A small pair of greased bevel gears runs in a robot's wrist, and this part closes the opening through which one of them is fitted, keeping grease in and welding dust out. The opening is a 40 mm bore in a flat face 62 mm across, with eight M3 threads, 6 deep, on a 51 mm circle; a gear's teeth come to within 0.3 mm of the plane of that face, up to 10 mm from the bore's axis. On the outer side the torch cable passes 12 mm from the face, and 200 are needed a year.

A flat lid would all but rub on the gear, which stops 0.3 mm short of the face. So the cap is hollowed inside: a 34 mm recess goes 1.5 mm past the face and leaves 1.8 mm over the teeth. To keep metal above the recess, the middle rises as a low boss, 42 mm across and 6 high. That is half the way to the cable, and its edge is chamfered by 2 mm in case the cable sags onto it.

A 40 mm spigot, 2 mm long, centres the cap in the bore. The flange is 60 mm across and 3 thick, inside the face's edge; M3 × 8 screws then reach 5 mm into the threads, and their heads fit between boss and rim. Eight screws press the thin flange evenly on its sealant.

The load is nil, so 6061 does. The cap is turned, then drilled and painted on its outer side. The spigot and the flange's underside are masked: the spigot has only 0.02 mm of play a side, less than a coat of paint, and the sealant needs bare metal.

The model, in OpenSCAD:

```openscad
// Gear cap.

$fn = 96;

eps = 0.01;

PLAY = 0.04;
CLEAR = 3.4;  // M3
CAP_BOLTS = ring(51, 8, 22.5);
GEAR_CAP = [[34, -2], [40 - PLAY, -2, 0.3], [40 - PLAY, 0], [60, 0], [60, 3, 0.5], [42, 3], [42, 6, 2], [0, 6], [0, 1.5], [34, 1.5]];

function polar(radius, angle) = radius * [cos(angle), sin(angle)];

// Spots on a bolt circle.
function ring(circle, count, first = 0) =
    [for (k = [0 : count - 1]) polar(circle / 2, first + 360 * k / count)];

function unit(v) = v / norm(v);

// A turned section (diameter, height, chamfer) as points (radius, height).
function chamfered(steps) =
    let (n = len(steps), points = [for (s = steps) [s[0] / 2, s[1]]])
    [for (k = [0 : n - 1])
        let (
            here = points[k],
            size = len(steps[k]) > 2 ? steps[k][2] : 0,
            before = unit(here - points[(k + n - 1) % n]),
            after = unit(points[(k + 1) % n] - here)
        )
        each size > 0 ? [here - before * size, here + after * size] : [here]];

module turned(steps) {
    rotate_extrude()
        polygon(chamfered(steps));
}

module cap_holes() {
    for (at = CAP_BOLTS)
        translate([at[0], at[1], -eps])
            cylinder(d = CLEAR, h = 3 + 2 * eps);
}

difference() {
    turned(GEAR_CAP);
    cap_holes();
}
```
